This part is the top of the right outer wing panel on a 7.5 kg aircraft. Measure from the leading edge at the panel's root: x aft, y outboard, z up from the chord line.

The planform runs from x = 0 to 280 at the root, 32 to 235 at y = 720, and 72 to 221 at y = 943; the panel's rounded tip ends at y = 1,022. A lower skin closes it from below. Between them lie a carbon spar cap, 8 wide with its rear face at x = 89, whose top falls from z = 18.8 at y = 8 to z = 10.2 at y = 800, and a 16 mm tube at x = 115, z = 7.5, which sinks by 0.16° and ends at y = 683. These take bending and twist. The root butts on the centre panel at 12° dihedral. A nylon rib is glued into the hollow there, between the root face and y = 9.

Air load is 400 Pa, with light rain. We need 150 a year.

With bending and twist carried inside, a light shell is enough: rigid polyurethane foam, expanded in a two-part mould and painted, with a 3.5 mm wall. The widest open strip lies just past the spar's end, where the hollow runs about 144 mm from nose to tail; across it, 400 Pa gives 0.5 MPa.

The skin starts at z = 1.8 and stops about 21 mm short of the trailing edge, where it is still some 3.4 mm thick; further aft it would thin to a feather edge. It also stops at y = 950. The hollow ends at least 15 mm before that, which leaves a solid land to glue, and the thin tip beyond belongs to the lower skin.

A land that follows the spar's taper seats the cap, and a grooved ridge seats the tube. The root face leans 6°, half the dihedral.

The part in build123d (millimetres):

```python
"""Right upper skin."""

import functools
import math
from build123d import *

CUT = Mode.SUBTRACT
SIDES = LEFT, RIGHT = -1, 1
FAR = 2000  # past everything
BOND = 0.1  # glue line
CHORD = 280
DIHEDRAL = 12
FOIL_ABOVE, FOIL_BELOW = (0.19, 0.24, 0.17), (0.13, 0.04, 0.02)  # fullness at nose, middle and tail
TRAILING_EDGE = 3.2  # the thinnest that the moulds fill
PANEL = [(-4, 0, 280), (400, 19, 254), (720, 32, 235), (840, 40, 227), (905, 54, 223), (943, 72, 221), (970, 97, 220), (992, 128, 219), (1010, 164, 218), (1022, 195, 217)]  # y, leading and trailing edge
SKIN = 3.5
SKIN_SPLIT, SKIN_STRIP, SKIN_END = 1.8, 21, 950  # the upper skin lies above this height, ahead of this strip, inboard of this station
ROOM_NOSE, ROOM_TAIL, ROOM_END = 7.5, 0.81, 935
SPAR_X = 89
CAP_W = 8
SPAR_ROOT, SPAR_TIP, SPAR_END = (-5.6, 18.8), (-2.9, 10.2), 800
TUBE_X = 115
TUBE_Z = 7.5
TUBE_LAND = 8
OUTER_TUBE_D = 16
OUTER_TUBE_L = 680
OUTER_TUBE_DROP = 0.16
RIB_T, JOINT_GAP = 8, 0.15
LIGHT_PORT = (160, 922)  # a port in the left skin only


def block(x, y, z):
    """A box between pairs of limits."""
    (x0, x1), (y0, y1), (z0, z1) = sorted(x), sorted(y), sorted(z)
    return Solid.make_box(x1 - x0, y1 - y0, z1 - z0, Plane((x0, y0, z0)))


def rod(d, a, b):
    """A cylinder from point a to point b."""
    run = Vector(b) - Vector(a)
    return Solid.make_cylinder(d / 2, run.length, Plane(a, z_dir=run))


def prism(corners, run):
    return Solid.extrude(Face(Wire.make_polygon(corners)), Vector(run))


def both(half):
    return -half, half


def handed(shape, side):
    """The right-hand shape, or its mirror image for the left."""
    return shape if side == RIGHT else shape.mirror(Plane.XZ)


def eased(rows, count, lead=3):
    """Rows at even steps, on curves that pass through the given ones and never overshoot them."""
    steps = [math.hypot(b[0] - a[0], max(abs(v - u) for u, v in zip(a[1:lead], b[1:lead]))) for a, b in zip(rows, rows[1:])]
    rates = [[(v - u) / h for u, v in zip(a, b)] for a, b, h in zip(rows, rows[1:], steps)]
    slopes = [rates[0], *([2 * p * q / (p + q) if p * q > 0 else 0 for p, q in zip(a, b)] for a, b in zip(rates, rates[1:])), rates[-1]]
    out = []
    for i in range(count):
        s, k = i * sum(steps) / (count - 1), 0
        while k < len(steps) - 1 and s > steps[k]:
            s, k = s - steps[k], k + 1
        t, h = s / steps[k], steps[k]
        out.append([(1 + 2 * t) * (1 - t) ** 2 * a + t * (1 - t) ** 2 * h * p + t * t * (3 - 2 * t) * b + t * t * (t - 1) * h * q for a, b, p, q in zip(rows[k], rows[k + 1], slopes[k], slopes[k + 1])])
    return out


def foil_height(s, chord, fullness, edge=TRAILING_EDGE):
    """One side of an aerofoil, at the fraction s of its chord."""
    nose, middle, tail = fullness
    return math.sqrt(s) * (chord * (1 - s) * (nose * (1 - s) ** 2 + 2 * middle * s * (1 - s) + tail * s * s) + edge / 2)


def foil(y, x0, x1, above=FOIL_ABOVE, below=FOIL_BELOW, edge=TRAILING_EDGE):
    """An aerofoil across y."""
    curves = []
    for way, fullness in ((1, above), (-1, below)):
        points = [Vector(x0 + (x1 - x0) * s, y, way * foil_height(s, x1 - x0, fullness, edge)) for s in [(k / 10) ** 2 for k in range(11)]]
        curves.append(Edge.make_spline(points, [Vector(0, 0, points[1].Z), (points[-1] - points[-2]) * 1.05], parameters=list(range(11)), scale=False))
    return Wire([*curves, Edge.make_line((x1, y, edge / 2), (x1, y, -edge / 2))])


def less(blank, hollows):
    with BuildPart() as piece:
        add(blank)
        for hollow in hollows:
            add(hollow, mode=CUT)
    return piece.part


def room_foil(y, x0, x1, wall=SKIN, nose=ROOM_NOSE):
    """The room between the skins, across y."""
    chord, curves = x1 - x0, []
    first, last = (nose + wall - SKIN) / chord, ROOM_TAIL - (wall - SKIN) / chord
    for way, fullness in ((1, FOIL_ABOVE), (-1, FOIL_BELOW)):
        points = []
        for k in range(9):
            s = (math.sqrt(first) + (math.sqrt(last) - math.sqrt(first)) * k / 8) ** 2
            slope = (foil_height(s + 0.001, chord, fullness) - foil_height(s, chord, fullness)) / (0.001 * chord)
            points.append(Vector(x0 + chord * s, y, way * (foil_height(s, chord, fullness) - wall * math.hypot(1, slope))))
        curves.append(Edge.make_spline(points, parameters=list(range(9))))
    return Wire([curves[0], Edge.make_line(curves[0] @ 1, curves[1] @ 1), curves[1], Edge.make_line(curves[1] @ 0, curves[0] @ 0)])


@functools.cache
def panel_body():
    return Solid.make_loft([foil(*row) for row in eased(PANEL, 40)])


def mitre(y, way):
    """All beyond a wing joint at y, outboard (1) or inboard (-1); the joint's face halves the dihedral."""
    return block(both(FAR), (-way * JOINT_GAP, way * 60), both(60)).moved(Pos(0, y, 0) * Rot(way * DIHEDRAL / 2, 0, 0))


def outline_at(centre, size, z, radius=4):
    """An upright prism with round corners."""
    with BuildPart() as piece:
        with BuildSketch(Plane.XY.offset(z[0])):
            with Locations(centre):
                RectangleRounded(*size, radius)
        extrude(amount=z[1] - z[0])
    return piece.part


def spar_corners(x, y0, y1, low, high):
    """A strip of the outer spar's taper between two stations: low and high are (0 for the bottom or 1 for the top, offset)."""
    level = lambda y, k, offset: SPAR_ROOT[k] + (SPAR_TIP[k] - SPAR_ROOT[k]) * (y - RIB_T) / (SPAR_END - RIB_T) + offset
    return [(x, y0, level(y0, *low)), (x, y1, level(y1, *low)), (x, y1, level(y1, *high)), (x, y0, level(y0, *high))]


def tube_lands(d, y0, y1, drop=0):
    """The drafted ridges of both skins that a torsion tube lies in, between two stations."""
    z0, z1 = (TUBE_Z - (y - 3) * math.tan(math.radians(drop)) for y in (y0, y1))
    edge = math.sqrt(d ** 2 - (TUBE_LAND - 2) ** 2) / 2
    ridges = [prism([(TUBE_X + side * (TUBE_LAND / 2 + 0.2 * h), y0, z0 + way * (edge + h)) for side, h in ((-1, 0), (1, 0), (1, 8), (-1, 8))], (0, y1 - y0, z1 - z0)) for way in (-1, 1)]
    return [ridge - rod(d + BOND, (TUBE_X, 2 * y0 - y1, 2 * z0 - z1), (TUBE_X, 2 * y1 - y0, 2 * z1 - z0)) for ridge in ridges]


@functools.cache
def panel_room():
    rows = [(y - 4 * (y < 0), x0, x1) for y, x0, x1 in eased(PANEL, 40) if y < ROOM_END]
    room = Solid.make_loft([room_foil(y, x0, x1, nose=ROOM_NOSE + 12 * (max(y, 0) / ROOM_END) ** 6) for y, x0, x1 in rows])
    lands = [prism(spar_corners(SPAR_X - CAP_W - 3, RIB_T + 1, SPAR_END + 2, *levels), (CAP_W + 6, 0, 0)) for levels in (((1, 0), (1, 20)), ((0, -20), (0, 0)))]
    return less(room, lands + tube_lands(OUTER_TUBE_D, RIB_T + 2, OUTER_TUBE_L, OUTER_TUBE_DROP))


@functools.cache
def panel_skin(upper, side):
    """The blank of an outer skin and its hollows. The lower skin takes the trailing edge and the solid tip."""
    lid = prism([(-50, -20, SKIN_SPLIT), (CHORD - SKIN_STRIP + 1, -20, SKIN_SPLIT), (PANEL[5][2] - SKIN_STRIP - 1, SKIN_END, SKIN_SPLIT), (-50, SKIN_END, SKIN_SPLIT)], (0, 0, 60))
    blank = less(panel_body() & lid if upper else panel_body() - lid, [mitre(0, -1)])
    hollows = [panel_room()]
    if upper and side == LEFT:
        hollows.append(outline_at(LIGHT_PORT, (3, 9), (0, 20), 1.4))
    return handed(blank, side), [handed(hollow, side) for hollow in hollows]


result = less(*panel_skin(True, RIGHT))
```
